Each water cylinder of a toy arm has a small plastic vent cup, and this part closes it by hand after filling. The cup is 8.8 mm outside with a 6.0 mm bore; measured down from its rim, the bore is smooth to 2 mm and then widens over 0.35 mm into a shallow groove of 6.14 mm that ends at 3 mm. The part must seal 4 bar of water, stay in when a child pushes hard on the controls, and still come out between two fingers. There are ten in a kit, so 30,000 are needed a year.

At 30,000 a year a small mould makes sense, and PP is tough, slightly springy and indifferent to water.

A plug 3 mm long enters the cup. Its upper 2 mm are 6.08 mm across, 0.08 over the bore, and seal on the smooth land without a rubber ring. Below that a bead of 6.14 mm snaps into the groove.

The water pushes with 28 mm² × 0.4 MPa = 11 N. I expect the bead to let go at about 30 N, which is still to be tested.

The head is 10.4 mm across and overhangs the cup by 0.8 mm all round, so fingernails get under it. Six flutes give grip. A tapered hollow of about 4 mm runs up from below and leaves a 1 mm wall round the plug, which can give as the bead passes, and a 2 mm roof. The mould parts under the head, so no parting line crosses the sealing land.

The model, in build123d:

```python
"""Valve cap. Its head bears on the valve at z = 0, and overhangs it for the fingers. The bead lets go at about 30 N; the water pushes with 11 N at most."""

from build123d import *

FIT = 0.08  # the plug is this much wider than the cup's bore
VALVE_BORE = 6
CAP_D = 10.4
CAP_L = 4
CAP_PLUG, CAP_SEAL, CAP_RAMP, CAP_BEAD = 3, 2, 0.35, 0.07  # the bead locks the cap under pressure; the land before it seals


def turned(*points):
    """A body of revolution about Z from points (radius, z)."""
    with BuildPart() as body:
        with BuildSketch(Plane.XZ):
            Polygon(*points, align=None)
        revolve(axis=Axis.Z)
    return body.part


r, plug, bead = CAP_D / 2, (VALVE_BORE + FIT) / 2, VALVE_BORE / 2 + CAP_BEAD
with BuildPart() as piece:
    add(turned((2, -CAP_PLUG), (plug - 0.3, -CAP_PLUG), (bead, -CAP_SEAL - CAP_RAMP - 0.15), (bead, -CAP_SEAL - CAP_RAMP),
               (plug, -CAP_SEAL - 0.12), (plug, 0), (r, 0), (r - 0.15, CAP_L - 0.4),
               (r - 0.55, CAP_L), (0, CAP_L), (0, CAP_L - 2), (1.85, CAP_L - 2)))
    with PolarLocations(r + 0.3, 6, start_angle=30):
        Cone(0.7, 0.9, CAP_L, align=(Align.CENTER, Align.CENTER, Align.MIN), mode=Mode.SUBTRACT)  # flutes for the fingers

result = piece.part
```
